A prosthetic knee reaches its straight position at every step. This part must end that movement quietly, before metal meets metal.

Datum: the knee axis; the ledge of the shin's frame is level with it.

- The ledge has a pocket 14 mm long, 28 mm wide and 3 mm deep, with 3.1 mm corner radii. Its centre is 20.5 mm ahead of the axis.
- The knee head's flat nose comes down on it. With the leg straight, the nose's underside lies on a plane through the axis, 1° above the ledge. The nose covers the pocket's whole width.
- One degree further, the nose may land on the ledge.
- Stopping moment: 50 N m, at each of millions of steps.
- Rain, sweat and −10 to 40 °C.
- 3,000 a year.

The stop needs some give, but only 1° of it. At the pocket's centre, 50 N m becomes 50 / 0.0205 = 2.4 kN. Soft rubber would let the nose through to the ledge, so I choose a hard TPU, 55 Shore D.

The pad is 12.6 by 26.6 mm at its base, which leaves 0.7 mm all round in the pocket for bonding and bulging. Over that area the pressure is 7.5 MPa. The top follows the nose's 1° slope, so the whole face meets at once instead of one edge. It stands 0.25 mm proud at the rear and 0.47 mm at the front. After that travel the metal ledge takes over. For that the pad must fit into the pocket whole, as TPU gives in shape, hardly in volume: the pad has 1080 mm³ and the pocket 1150. With only 0.3 mm all round the pad would have 1190 mm³. After about 0.7° it would fill the pocket, and an overload would squeeze it out over the rim.

It is injection moulded. The mould parts at the base, and 2° of draft on the sides lets the pad out. Wear and set over millions of steps remain to be tested.

CAD program (CadQuery, mm):

```python
"""Extension bumper, in its place in the knee.

The origin is 8 mm ahead of the knee axis and level with it; the toes point to -X, and Z is up.
"""

import math
import cadquery as cq


def tan(degrees):
    return math.tan(math.radians(degrees))


KNEE_X = 8
BUMPER_X, BUMPER_L, BUMPER_W, BUMPER_T, OVERRUN = -12.5, 14, 28, 3, 1
POCKET_R = 3.1
NOSE_X, NOSE_T, NOSE_HALF = -21, 5, 17.5


def head_flank():
    """Underside of the nose from the side."""
    return (
        cq.Workplane("XZ")
        .polyline([(NOSE_X, (KNEE_X - NOSE_X) * tan(OVERRUN)), (KNEE_X, 0), (KNEE_X, NOSE_T), (NOSE_X, NOSE_T)])
        .close()
    )


def bumper_plan(less=0):
    plan = cq.Sketch().rect(BUMPER_L - less, BUMPER_W - less).vertices().fillet(POCKET_R)
    return cq.Workplane("XY", origin=(BUMPER_X, 0, -BUMPER_T)).placeSketch(plan)


bumper = (
    bumper_plan(1.4).extrude(2 * BUMPER_T, taper=2)  # the pad has less volume than its pocket, so that the nose can reach the ledge
    .cut(head_flank().extrude(NOSE_HALF, both=True))
)

result = bumper
```
